A swinging rod leaves an oil-filled housing into stomach fluid. A flexible seal must close the gap without sliding and almost without resisting. Distances are aft from the seat's floor in the housing.

- Seat: 8.5 mm across, 0.5 mm deep, round the housing's 6.9 mm opening. A clamping ring, 7 to 9 mm across, presses from behind and stands at 1.2 mm.
- Seat, clamp and the seal's own rim together stray by up to 0.24 mm.
- Rod: 0.7 mm in diameter, on the axis. It pivots 1.1 mm ahead of the datum and swings 20 degrees each way up to 4 times a second, and 5 degrees at 10. The seal is bonded to it.
- Room behind: 7 mm across as far as 2.5 mm, then narrowing to 6 mm at 3.4 mm. From 3.2 mm the rod's two stops, one on each side, leave 3.9 mm between them.
- The seal may take at most 0.012 mN m at full swing.
- Pressure across it is at most 0.2 kPa.
- 37 °C, edible oil on one side; 20 a year.

The torque limit decides the material. Liquid silicone of Shore 00-30 has a stiffness of about 0.07 MPa; a common Shore A 30 grade is more than ten times stiffer. I expect 0.010 mN m at full swing, to be measured.

The neck grips the rod close to the pivot, 1.35 mm behind it, where 20 degrees move it only 0.46 mm sideways. Its 0.55 mm bore stretches onto the 0.7 mm rod and is bonded there. Between neck and rim the wall runs aft and back in one deep fold, so it bends and hardly stretches. The wall is 0.5 mm, with rounded bends.

The rim is 1.6 mm thick and 1.1 mm wide. Clamped to 1.2 mm it is squeezed by 0.4 mm, more than the 0.24 mm that the parts stray.

It is injected in a mould with a core that forms the front side. How far the oil swells it in storage needs a test.

CAD program (build123d, mm):

```python
"""Tail boot. Its middle grips the rod just behind the pivot, and its deep fold gives as the rod swings: 0.01 mN m at the stops, in its very soft grade.
Its thick rim is squeezed a quarter between seat and clamping ring, which is more than rim, seat and ring stray.
x runs aft from the capsule's nose tip, and the seat's floor is at x = 34.1."""

from build123d import *

HIP_R = 7.75
HIP_TO = 28.5
STERN_CURVE = [(HIP_TO, HIP_R), (31.5, 7.6), (34.1, 6.8), (36.4, 5.3), (38, 3.1)]
BARREL_END_X, CAP_X, HULL_LENGTH = (x for x, _ in STERN_CURVE[2:])
BOOT_WALL, BOOT_BEND = 0.5, 0.4
BOOT_X = BARREL_END_X
BOOT_RIM_R = 4.2
BOOT_RIM_WIDTH = 1.1
BOOT_RIM_T = 1.6
BOOT_BORE, BOOT_FOLD_X, BOOT_FOLD_RADII = 0.55, 36.6, (3.1, 2.95, 1.9, 1.3)

x, radii = BOOT_X + BOOT_WALL / 2, BOOT_FOLD_RADII
with BuildPart() as boot:
    with BuildSketch():
        with BuildLine():
            FilletPolyline((x, BOOT_RIM_R), (x, radii[0]), (BOOT_FOLD_X, radii[1]), (BOOT_FOLD_X, radii[2]), (x, radii[3]), (x, BOOT_BORE / 2),
                           radius=BOOT_BEND)
        trace(line_width=BOOT_WALL)
        with Locations((BOOT_X, BOOT_RIM_R)):
            Rectangle(BOOT_RIM_T, BOOT_RIM_WIDTH, align=(Align.MIN, Align.MAX))
    revolve(axis=Axis.X)

result = boot.part
```
